On its way back, a 12B-1 roller chain (rollers 12.07, inner width 11.68, plates 16.1 high) runs inside a steel beam. It needs a track there, so that neither links nor rollers scrape steel.

Datum: the beam's right end, x positive outward, and the chain's middle plane. The inside is 50 wide, with corners of radius 5, and the bottom wall's upper face runs from x = -1,226.5 to 0. The rollers' lowest line is 10 above that wall. It has five M4 threads, at x = -46, -326, -606, -886 and -1,166, each 12.5 from the middle plane, left and right in turn; looking outward, the first is on the left. Over each, the top wall has an 11 mm hole for the key. Outside the right end a plate stands 18 from the middle plane, on one side only, and the piece must fit either hand. The chain leaves there bending down about 9 degrees, and presses on the track's end with up to 370 N. A slack chain may droop at both ends.

It runs at 0.2 m/s, both ways, in dust, from 5 to 40 °C. 60 a year.

A quiet track that needs no oil points to plastic: HDPE profile, sawn to 1,250. It runs out of the beam by 19 mm on the right and 4.5 on the left, and both ends ramp at 30 degrees, so a drooping chain meets plastic.

The rollers run on a ridge 11 wide, which fits between the inner plates. The ridge stands 4 above the flanks, and the plates hang 2 below the rollers, so 2 mm can wear away before they touch. Not so at the right end: the flanks run on 7 past the ridge, where the taut chain has dropped by up to 2.5, so its plates rub on the plastic there from the start.

The base is 38 wide. The last 32 mm at the right narrow to 32, which clears the plate at 18 by 2 on either hand.

Five M4 countersunk screws sit in the flanks, left and right in turn, and leave the ridge whole. The middle one fixes the guide. The others have slots with 4 mm of travel each way; at 0.2 mm per metre and degree, 560 mm grows about 2 mm over 20 degrees.

Wear at the right end, under the bent chain, is still to be tested.

The part in build123d (millimetres):

```python
"""Return guide. Its origin lies on the beam's bottom wall, in the chain's middle plane, 606 inside the beam's right end; x runs outward and z up."""

import math
from collections import namedtuple
from build123d import *

DOWN = (0, 0, -1)
BOTH = (-1, 1)
ON = (Align.CENTER, Align.CENTER, Align.MIN)
Bore = namedtuple("Bore", "at way d depth kind blind sink", defaults=("clear", 0, 0))
PITCH = {3: 0.5, 4: 0.7, 5: 0.8, 6: 1, 8: 1.25, 10: 1.5, 12: 1.75, 14: 2, 16: 2, 20: 2.5}  # ISO 261 coarse
CLEAR = {3: 3.4, 4: 4.5, 5: 5.5, 6: 6.6, 8: 9, 10: 11, 12: 13.5}  # ISO 273 medium
GUIDE_W, GUIDE_BASE, GUIDE_RIDGE, GUIDE_H, GUIDE_SINK, GUIDE_SLOT = 38, 6, 11, 10, 9.8, 8
GUIDE_SCREW_Y, TOP_GUIDE_PITCH, RETURN_GUIDE_PITCH = 12.5, 290, 280  # the screws sit in the flanks, left and right in turn, and leave the ridge whole
RETURN_GUIDE_L = 1250
RETURN_GUIDE_RAMP = 30
GUIDE_NOSE_L, GUIDE_NOSE_W, GUIDE_NOSE_R = 32, 32, 2.5  # the guide is narrower beside the plate outside the beam's right end
TOP_GUIDE_SCREWS, RETURN_GUIDE_SCREWS = [[((k - 2) * pitch, GUIDE_SCREW_Y * (-1) ** k) for k in range(5)] for pitch in (TOP_GUIDE_PITCH, RETURN_GUIDE_PITCH)]


def facing(at, z_dir, x_dir=None):
    """A place whose z points along z_dir."""
    return Location(Plane(origin=at, x_dir=x_dir, z_dir=z_dir))


def drill(holes):
    """Cuts a list of holes into the part being built; threads are plain, at the major diameter."""
    for hole in holes:
        with Locations(facing(hole.at, hole.way)):
            Cylinder(hole.d / 2, hole.blind or hole.depth, align=ON, mode=Mode.SUBTRACT)
            if hole.blind:
                core = round(hole.d - PITCH[hole.d], 1) / 2
                Cylinder(core, hole.depth, align=ON, mode=Mode.SUBTRACT)
                with Locations((0, 0, hole.depth)):
                    Cone(core, 0, core / math.tan(math.radians(59)), align=ON, mode=Mode.SUBTRACT)
            if hole.sink:
                Cone(hole.sink / 2, 0, hole.sink / 2, align=ON, mode=Mode.SUBTRACT)


GUIDE_SECTION = [(-GUIDE_W / 2, 0), (GUIDE_W / 2, 0), (GUIDE_W / 2, GUIDE_BASE), (GUIDE_RIDGE / 2, GUIDE_BASE), (GUIDE_RIDGE / 2, GUIDE_H),
                 (-GUIDE_RIDGE / 2, GUIDE_H), (-GUIDE_RIDGE / 2, GUIDE_BASE), (-GUIDE_W / 2, GUIDE_BASE)]
length = RETURN_GUIDE_L
screws = RETURN_GUIDE_SCREWS
ramp = RETURN_GUIDE_RAMP
nose = True

with BuildPart() as guide:
    with BuildSketch(Plane.YZ):
        Polygon(*GUIDE_SECTION, align=None)
    extrude(amount=length / 2, both=True)
    for s in BOTH:
        split(bisect_by=Plane((s * length / 2, 0, 0), z_dir=(-s * math.tan(math.radians(ramp)), 0, -1)))  # lead-in
    if nose:
        with BuildSketch():
            with Locations(*[(length / 2, s * (GUIDE_NOSE_W + GUIDE_W) / 2) for s in BOTH]):
                RectangleRounded(2 * GUIDE_NOSE_L, GUIDE_W, GUIDE_NOSE_R)
        extrude(amount=GUIDE_BASE, mode=Mode.SUBTRACT)
    drill([Bore((0, GUIDE_SCREW_Y, GUIDE_BASE), DOWN, CLEAR[4], GUIDE_BASE, sink=GUIDE_SINK)])
    slots = [(x, y) for x, y in screws if x]
    with BuildSketch():
        with Locations(*slots):
            SlotCenterToCenter(GUIDE_SLOT, CLEAR[4])
    extrude(amount=GUIDE_BASE, mode=Mode.SUBTRACT)
    rims = [w for face in guide.faces().filter_by(Plane.XY).group_by(Axis.Z)[1] for w in face.inner_wires() if abs(w.bounding_box().center().X) > GUIDE_SLOT]
    chamfer([e for w in rims for e in w.edges()], (GUIDE_SINK - CLEAR[4]) / 2)

result = guide.part
```
